The floor tray of a 3.8 kg bench instrument carries its supply and circuit board, and a cover slides down over it; 300 are needed a year. In mm from centre (x), front (y) and bench (z), its underside lies at z 10, between cover sides at x ±107.5 (M3 screws at y 55, 150 and 245, z 19.5), a cover lip ending 8 down a 35° slope from y 0, z 34, and a rear panel at y 278.5 (M3 at x ±70, z 19.5). By x/y it takes M4 feet at ±88/58 and ±88/258, M3 board posts at x −93 and −3, y 100, 165 and 230, M3 supply screws at 57/139 and 57/194, M4 earth studs at 50/262 and −56/74 and an M4 cable-clip stud at −68/56; a 7 W heat sink above −52/212 needs cool air.

The tray has to carry supply and board and guide a cover that fits closely. I cut it from 1.5 mm steel, fold it and powder-coat it; the sheet is thick enough for pressed-in nuts and studs, so the cover's screws need no loose nuts inside. Both earth studs, and a circle 12 mm across round each on the inner face, are masked from the powder: their ring terminals must lie on bare metal, as a coat there can spoil the protective earth.

The sides stand at x ±107, which leaves 0.5 mm a side for two coats and the scatter of the bends. Above their 18 mm flanges, lips 10 mm long lean inward by 20°. They start the cover 3.9 mm clear of its sides and lead it down.

The front folds up at 35° and stops 0.4 mm short of the cover's lip, carrying on its line. The rear flange also rises 18 mm and lies inside the panel, so liquid running down the panel stays outside.

Nine slots, 3 x 44 mm, lie under the heat sink's end of the board and let air in from below, where no spill falls.

The part in build123d (millimetres):

```python
"""Lower shell. The tray that carries supply and board; its chin recedes under the nose."""

import math
from build123d import *

SHEET, BEND_R = 1.5, 1.2
OUTER_R = BEND_R + SHEET
SEAM = 0.2  # the sides stop this far short of the rear bend; twice this parts the chin from the cover's lip
FIT = 0.5  # between the body and what it slides over: two powder coats and the scatter of the bends
WIDTH, DEPTH, DECK_Z = 218, 282, 120
NOSE_FOOT = 34
FLOOR_Z, CHIN_ANGLE, LIP, FLANGE = 10, 35, 8, 18  # underside and flanges
GUIDE_L, GUIDE_ANGLE = 10, 20  # lips that lean inward and lead the body's sides on
HALF = WIDTH / 2
TRAY_HALF = HALF - SHEET - FIT
PANEL_Y = DEPTH - SHEET - FIT
TRAY_BACK = PANEL_Y - SHEET  # body laps over panel, and panel over tray, so what runs down stays outside
CHIN_LENGTH = (NOSE_FOOT - FLOOR_Z) / math.sin(math.radians(CHIN_ANGLE))
CHIN = Plane(Location((0, 0, NOSE_FOOT), (-CHIN_ANGLE, 0, 0)))
REAR = Plane((0, PANEL_Y, 0), x_dir=(-1, 0, 0), z_dir=(0, 1, 0))  # as seen from behind
M3_CLEAR, M3_CLINCH, M4_CLINCH, M4_STUD = 3.4, 4.2, 5.4, 4
LOW_SCREW_Z, HIGH_SCREW_Z = FLOOR_Z + 9.5, DECK_Z - 9.5
TRAY_SCREWS = [(y, LOW_SCREW_Z) for y in (55, 150, 245)]  # y, z on each side
PANEL_SCREWS = [(s * u, z) for u, z in ((70, LOW_SCREW_Z), (20, HIGH_SCREW_Z)) for s in (-1, 1)]  # as seen from behind; the tray takes the first two
FEET = [(x, y) for y in (58, 258) for x in (-88, 88)]
VENT_W, VENT_L, VENT_PITCH, VENT_COUNT = 3, 44, 7, 9
FLOOR_VENTS = (-48, 205)
FLOOR_EARTH = (50, 262)
TAB_EARTH = (-56, 74)
SUPPLY_AT = (57, 165)
SUPPLY_SCREWS = [(0, -26), (0, 29)]
BOARD_AT = (-48, 165)
BOARD_SCREWS = [(x, y) for x in (-45, 45) for y in (-65, 0, 65)]
CLIP_REACH = 12
TRAY_CLIP_X, TRAY_CLIP_Y = -68, 44
TRAY_CLIP_STUD = (TRAY_CLIP_X, TRAY_CLIP_Y + CLIP_REACH)


def yz(plane, along, off=0):
    """y and z of a point on the chin."""
    point = plane.from_local_coords((0, along, off))
    return point.Y, point.Z


def folded(plane, *corners):
    """Section of a bent sheet whose outer face runs counter-clockwise through the corners."""
    outer = [Vector(*corner) for corner in corners]
    inward = [Vector(0, 0, 1).cross(b - a).normalized() for a, b in zip(outer, outer[1:])]
    inner = [point + (m + n) * (SHEET / (1 + m.dot(n))) for point, m, n in zip(outer, inward[:1] + inward, inward + inward[-1:])]
    with BuildSketch(plane) as section:
        Polygon(*outer, *inner[::-1], align=None)
        for k in range(1, len(outer) - 1):
            hollow, round_side = (inner, outer) if inward[k - 1].cross(inward[k]).Z > 0 else (outer, inner)
            fillet(section.vertices().sort_by_distance(hollow[k])[0], BEND_R)
            fillet(section.vertices().sort_by_distance(round_side[k])[0], OUTER_R)
    return section.sketch


def guide_lip(z):
    """Corners of a lip that leans inward from a side flange at height z."""
    lean = math.radians(GUIDE_ANGLE)
    return (TRAY_HALF, z), (TRAY_HALF - GUIDE_L * math.sin(lean), z + GUIDE_L * math.cos(lean))


heel_y, flange_top = yz(CHIN, CHIN_LENGTH)[0], FLOOR_Z + FLANGE
with BuildPart() as shell:
    extrude(folded(Plane.YZ, yz(CHIN, LIP + 2 * SEAM), (heel_y, FLOOR_Z), (TRAY_BACK, FLOOR_Z), (TRAY_BACK, flange_top)), TRAY_HALF - OUTER_R, dir=(1, 0, 0))
    with BuildSketch(CHIN):
        with Locations((0, LIP + 2 * SEAM)):
            Rectangle(TRAY_HALF, CHIN_LENGTH - LIP - 3, align=Align.MIN)
    extrude(amount=SHEET)
    extrude(folded(Plane.XZ.offset(-heel_y - 1), (TRAY_HALF - 5, FLOOR_Z), (TRAY_HALF, FLOOR_Z), *guide_lip(flange_top)),
            TRAY_BACK - OUTER_R - SEAM - heel_y - 1, dir=(0, 1, 0))
    with BuildSketch(Plane.YZ.offset(TRAY_HALF)):
        with Locations(*TRAY_SCREWS):
            Circle(M3_CLINCH / 2)
    extrude(amount=-SHEET, mode=Mode.SUBTRACT)
    mirror(about=Plane.YZ)
    with BuildSketch(Plane.XY.offset(FLOOR_Z)):
        with Locations(*FEET):
            Circle(M4_CLINCH / 2)
        with Locations(FLOOR_EARTH, TAB_EARTH, TRAY_CLIP_STUD):
            Circle(M4_STUD / 2)
        with Locations(BOARD_AT), Locations(*BOARD_SCREWS):
            Circle(M3_CLINCH / 2)
        with Locations(SUPPLY_AT), Locations(*SUPPLY_SCREWS):
            Circle(M3_CLEAR / 2)
        with Locations(FLOOR_VENTS), GridLocations(VENT_PITCH, 0, VENT_COUNT, 1):
            SlotOverall(VENT_L, VENT_W, rotation=90)
    with BuildSketch(REAR.offset(-2 * SHEET)):
        with Locations(*PANEL_SCREWS[:2]):
            Circle(M3_CLINCH / 2)
    extrude(amount=SHEET, mode=Mode.SUBTRACT)

result = shell.part
```
